On top of a small drone, a leaning mast holds the satellite receiver clear of the wiring. This part joins mast to deck. The datum is where the mast's axis meets the deck; x points the way the mast leans.
- The mast is an oval tube, 18 × 10 mm outside with a 1 mm wall and its long axis along x. It leans 22.5° from upright, will be bonded in, and starts 11.5 mm up its axis.
- The deck has M2.5 holes at (−18.5, 0), (16, 13) and (16, −13).
- A grommet, 21 mm across and 2 mm high with its edges rounded to 0.8 mm, stands on the deck at the datum. The receiver's lead comes through it with a plug of 9.8 × 3.6 mm, and must not rub on the tube's sawn end.
- The receiver weighs 49 g, 130 mm up the mast.
- Compass nearby: nothing magnetic.
- 2,000 a year.

Three things meet here: a tilted tube, a flat deck and a cable. Moulding handles the tilt for nothing, and PA6-GF30 is stiff, bonds to the mast and leaves the compass alone.

The mast sits 12 mm deep, with 0.15 mm all round for adhesive. That gives roughly 45 × 12 = 540 mm² of bond, ample for a 49 g receiver. The socket's wall is about 2 mm.

Below the mast's end, a lip stands 0.5 mm inside the tube's bore, so the lead slides on nylon and not on the sawn edge. The passage there is still 15 × 7 mm, and the plug goes through. It widens to 25 × 24 mm at the deck and covers the grommet.

The flange is egg-shaped, 4 mm thick and about 54 mm long, so that all three screws lie outside the socket. It flares up into the oval to spread the bending. The 2.7 mm screw holes are drilled after moulding, square to the deck.

CAD program (build123d, mm):

```python
"""Mast foot. The origin is the datum, but z runs up the mast's axis, so the deck's face lies tilted by MAST_LEAN."""

import math
from build123d import *

LEAD_IN = 0.4
EDGE_GUARD = 0.5  # a lip that a tube ends against stands this far into its bore and keeps the leads off the sawn edge
M2_5_HOLE = 2.7
MAST_LEAN = 22.5
MAST_L, MAST_W, MAST_WALL = 18, 10, 1
MAST_SOCKET_WALL, MAST_GRIP, MAST_PLAY = 2, 12, 0.15
MAST_FOOT_H = 23.5
MAST_FOOT_T = 4
MAST_FOOT_EDGE = ((-27, 0), (-24.5, 5.5), (-17, 11), (-4, 16), (10, 18.5), (20, 17.5), (25.5, 11.5), (27.5, 0))
MAST_FOOT_FLARE = ((0, 17, 13), (1.5, 14.4, 10.8), (4, 12.6, 9))
MAST_FOOT_ROOM = (12.6, 12)
MAST_FOOT_HOLES = ((-18.5, 0), (16, 13), (16, -13))
MAST_SEAT = Plane(Rot(0, -MAST_LEAN, 0))


def level(z, way=1):
    """A plane square to the mast that looks up it (1) or down it (-1)."""
    return Plane((0, 0, z), x_dir=(1, 0, 0), z_dir=(0, 0, way))


def mast_section(grow=0.0):
    with BuildSketch() as section:
        Ellipse(MAST_L / 2 + grow, MAST_W / 2 + grow)
    return section.sketch


def seat_at(height):
    """A plane parallel to a mast socket's seat, with its origin on the mast's axis."""
    return Plane((0, 0, height / math.cos(math.radians(MAST_LEAN))), x_dir=MAST_SEAT.x_dir, z_dir=MAST_SEAT.z_dir)


def mast_socket_skin(edge, thick, flare, height):
    """An egg-shaped flange that flares into an oval socket."""
    waist = height - MAST_GRIP + 4
    with BuildPart() as skin:
        for rise, size in ((0, 1), (0.6 * thick, 0.985), (thick, 0.94)):
            with BuildSketch(seat_at(rise)):
                with BuildLine():
                    Spline(*[(size * x, size * y) for x, y in (*edge, *[(x, -y) for x, y in edge[-2:0:-1]])], periodic=True)
                make_face()
        loft(ruled=True)
        for rise, *size in flare:
            with BuildSketch(seat_at(thick + rise)):
                Ellipse(*size)
        for z, grow in ((waist, 0.2), (height, 0)):
            with BuildSketch(level(z)):
                add(mast_section(MAST_SOCKET_WALL + grow))
        loft(ruled=True)
    return skin.part


def mast_bore(height):
    """The mast's bonded seat, with its lead-in."""
    with BuildPart() as bore:
        for z, grow in ((height - MAST_GRIP, MAST_PLAY), (height - LEAD_IN, MAST_PLAY + 0.11), (height, MAST_PLAY + LEAD_IN)):
            with BuildSketch(level(z)):
                add(mast_section(grow))
        loft(ruled=True)
    return bore.part


def mast_room(mouth, height):
    """The cable's way under the mast's shoulder."""
    with BuildPart() as room:
        with BuildSketch(MAST_SEAT):
            Ellipse(*mouth)
        for z, grow in ((height - MAST_GRIP - 1.5, 0.1), (height - MAST_GRIP, 0)):
            with BuildSketch(level(z)):
                add(mast_section(grow - MAST_WALL - EDGE_GUARD))
        loft(ruled=True)
    return room.part


edge = MAST_FOOT_EDGE
thick = MAST_FOOT_T
flare = MAST_FOOT_FLARE
mouth = MAST_FOOT_ROOM
height = MAST_FOOT_H
holes = MAST_FOOT_HOLES

with BuildPart() as socket:
    add(mast_socket_skin(edge, thick, flare, height))
    add(mast_bore(height), mode=Mode.SUBTRACT)
    add(mast_room(mouth, height), mode=Mode.SUBTRACT)
    with BuildSketch(MAST_SEAT):
        with Locations(*holes):
            Circle(M2_5_HOLE / 2)
    extrude(amount=thick, mode=Mode.SUBTRACT)

result = socket.part
```
